- Turns the servo's arm and its angle sensor.
- Heights from the wheel's underside, angles from the pinion's direction at mid-travel.
- Arm: 20-tooth spline, 4.8 mm, roots 4.4, tip at 9.15. Its 2 mm screw enters 4.1 mm.
- Bearing: sleeve, bore 4.86, outside 6.6 to 6.7, from 1.0 to 5.95.
- Pinion: acetal, 7 teeth of module 0.4, tip diameter 3.8, teeth 0.72 thick on the pitch circle, 6.0 mm away, from -0.25 to 3.55.
- Below: a loose gear (-3.05 to 0) and a fixed post (-5.8 to -3.05), both bored 1.44, the gear with a 0.2 mm chamfer at 0 that clears the stem's root; then the sensor's D-shaped hole, 1.4 mm with a 0.35 mm flat at 0°, down to -9.0.
- Stops: fixed lugs at ±51.5°, 20° wide, from 3.75 up to a roof at 4.9. Travel ±95°.
- Round room of 4.95 mm radius.
- 60 N·mm steady, 177 jammed, with 12 N from the rod.
- 2,000,000 a year.

Arm, teeth and sensor must turn as one, so spline, wheel and stem are a single acetal moulding.

**Wheel.** 23 teeth suit the 6.0 mm centres. The face is 3.5 mm, to spread 177 / 4.6 = 38 N. A groove 6.8 mm across lets the sleeve in past the middle of the teeth, so the sleeve takes their force and not the thin stem. A 0.8 mm web and a 0.66 mm rim under the tooth roots remain.

**Shaft.** The journal is 4.8 mm with 0.06 mm of play. A 1.6 mm bore, 6.4 deep, takes the arm's screw and thins the section for moulding.

**Stem.** 1.4 mm across, rounded 0.2 mm at its root. It ends at -8.55, with its flat starting below the post.

**Nib.** It is 47° wide, opposite the pinion, and meets a lug at 23.5 + 10 + 51.5 + 95 = 180°. The teeth under it never mesh, so the gate goes there too.

The model, in CadQuery:

```python
"""Output gear. Spline, wheel and stem are one moulding."""

from math import acos, cos, pi, radians, sin, tan
import cadquery as cq

WALL = 1.05
DECK = 16.0
TURRET_TOP = 26.7
SHAFT_TIP = 29.9
LEAD_IN, WIDE_LEAD_IN, FIT_PLAY = 0.15, 0.3, 0.02
MESH_1, MESH_2, MESH_3, MESH_4 = (0.2, 9, 47), (0.25, 10, 38), (0.3, 8, 32), (0.4, 7, 23)
TOOTH_FORM = {MESH_1: (1.95, 1.4, 0.6, 0.2), MESH_2: (1.85, 1.35, 0.6, 0.16), MESH_3: (1.95, 1.4, 0.5, 0.1), MESH_4: (1.8, 1.25, 0.55, 0.08)}
WHEEL_ROOT_ROUND = 0.6
TIP_CLEARANCE = {MESH_1: 0.06, MESH_2: 0.06, MESH_3: 0.04, MESH_4: 0.04}  # more where both gears are nylon
PRESSURE_ANGLE = 20
FLANK_POINTS = (0, 0.1, 0.3, 0.6, 1)  # shares of a flank's height, closer where the involute bends most
OUTPUT_Z = 20.75
FACE_4 = 3.5
RUNNING_GAP = 0.25
SPLINE_D, SPLINE_ROOT_D, SPLINE_TEETH, SPLINE_H, SPLINE_CHAMFER = 4.8, 4.4, 20, 3.0, 0.3
HORN_PILOT_D, HORN_PILOT_DEPTH = 1.6, 6.4
STEM_D, STEM_FLAT, STEM_END, STEM_ROOT_R = 1.4, 0.35, 12.2, 0.2
GROOVE_D = 6.8
WEB_T = 0.8
NIB_ANGLE = 3 * 360 / MESH_4[2]
WHEEL_TOP, ROOF = OUTPUT_Z + FACE_4, TURRET_TOP - WALL
WHEEL_TIP_R = MESH_4[0] * (MESH_4[2] / 2 + TOOTH_FORM[MESH_4][2])


def level(z):
    return cq.Workplane("XY", origin=(0, 0, z))


def polar(r, angle):
    return r * cos(angle), r * sin(angle)


def sector(z, inner_r, outer_r, middle, angle):
    """A slice of a ring about the origin, in degrees."""
    inner, outer = ([polar(r, radians(middle + k * angle / 2)) for k in (-1, 0, 1)] for r in (inner_r, outer_r))
    return (
        level(z)
        .moveTo(*inner[0])
        .threePointArc(inner[1], inner[2])
        .lineTo(*outer[2])
        .threePointArc(outer[1], outer[0])
        .close()
    )


def involute_teeth(blank, face, module, teeth, thickness, addendum, mate_addendum, clearance, root_round, first):
    """Spur teeth, cut into a round blank; the first one points that many degrees from +X. Each gap's floor is an arc that rises by root_round at the flanks."""
    alpha = radians(PRESSURE_ANGLE)
    pitch_r = module * teeth / 2
    base_r = pitch_r * cos(alpha)
    tip_r, root_r = pitch_r + module * addendum, pitch_r - module * mate_addendum - clearance
    round_r = root_r + module * root_round
    foot_r = max(base_r, round_r)
    outside_r = tip_r + module

    def half(r):
        roll = acos(min(base_r / r, 1))
        return thickness / teeth + tan(alpha) - alpha - tan(roll) + roll

    flank = [foot_r + share * (tip_r - foot_r) for share in FLANK_POINTS]
    step = 2 * pi / teeth
    gaps = level(0)
    for k in range(teeth):
        a = radians(first) + k * step
        falling = [polar(r, a + half(r)) for r in reversed(flank)]
        rising = [polar(r, a + step - half(r)) for r in flank]
        gaps = (
            gaps.moveTo(*polar(outside_r, a + half(tip_r)))
            .lineTo(*falling[0])
            .spline(falling[1:], includeCurrent=True)
        )
        if foot_r > round_r:
            gaps = gaps.lineTo(*polar(round_r, a + half(foot_r)))
        gaps = gaps.threePointArc(polar(root_r, a + step / 2), polar(round_r, a + step - half(foot_r)))
        if foot_r > round_r:
            gaps = gaps.lineTo(*rising[0])
        gaps = (
            gaps.spline(rising[1:], includeCurrent=True)
            .lineTo(*polar(outside_r, a + step - half(tip_r)))
            .close()
        )
    return blank.cut(gaps.extrude(face))


def wheel_teeth(blank, face, mesh, toward):
    """One tooth points toward the pinion."""
    tooth, pinion_addendum, addendum, backlash = TOOTH_FORM[mesh]
    return involute_teeth(blank, face, mesh[0], mesh[2], pi - tooth - backlash, addendum, pinion_addendum, TIP_CLEARANCE[mesh], WHEEL_ROOT_ROUND, toward)


def spline_outline(z):
    """The 20-tooth serration of micro servo shafts and horns."""
    step = 2 * pi / SPLINE_TEETH
    tooth = [(SPLINE_ROOT_D, -0.42), (SPLINE_D - FIT_PLAY, -0.1), (SPLINE_D - FIT_PLAY, 0.1), (SPLINE_ROOT_D, 0.42)]
    return level(z).polyline([polar(d / 2, (k + share) * step) for k in range(SPLINE_TEETH) for d, share in tooth]).close()


tip, spline_foot = SHAFT_TIP - OUTPUT_Z, SHAFT_TIP - SPLINE_H - OUTPUT_Z
key_top, stem_end = DECK - WALL - OUTPUT_Z, STEM_END - OUTPUT_Z

blank = level(0).circle(SPLINE_D / 2).extrude(tip).faces(">Z").edges().chamfer(SPLINE_CHAMFER)
spline = spline_outline(spline_foot).extrude(SPLINE_H).intersect(blank)

# The disc's seam lies in a gap between teeth
disc = (
    level(0)
    .circle(WHEEL_TIP_R)
    .extrude(FACE_4 + ROOF - RUNNING_GAP - WHEEL_TOP)
    .rotate((0, 0, 0), (0, 0, 1), 180 / MESH_4[2])
)
# Above the teeth only the nib stays
wheel = disc.cut(level(WEB_T).circle(GROOVE_D / 2).extrude(tip)).cut(
    sector(FACE_4, SPLINE_D / 2, 2 * WHEEL_TIP_R, 0, 360 - NIB_ANGLE).extrude(tip)
)
gear = (
    wheel_teeth(wheel, FACE_4, MESH_4, 0)
    .union(level(0).circle(SPLINE_D / 2).extrude(spline_foot))
    .union(spline)
)

# The stem carries the loose gear, and its flat turns the angle sensor
stem_flat = (
    level(stem_end)
    .center(STEM_D - STEM_FLAT, 0)
    .rect(STEM_D, 2 * STEM_D)
    .extrude(key_top - stem_end)
)
gear = (
    gear.union(level(stem_end).circle(STEM_D / 2).extrude(-stem_end))
    .edges(cq.selectors.NearestToPointSelector((0, 0, 0)))
    .fillet(STEM_ROOT_R)
    .cut(stem_flat)
    .faces("<Z")
    .edges()
    .chamfer(WIDE_LEAD_IN)
)

result = (
    gear.faces(">Z")
    .workplane(origin=(0, 0, tip))
    .cskHole(HORN_PILOT_D, HORN_PILOT_D + 2 * LEAD_IN, 90, depth=HORN_PILOT_DEPTH)
)
```
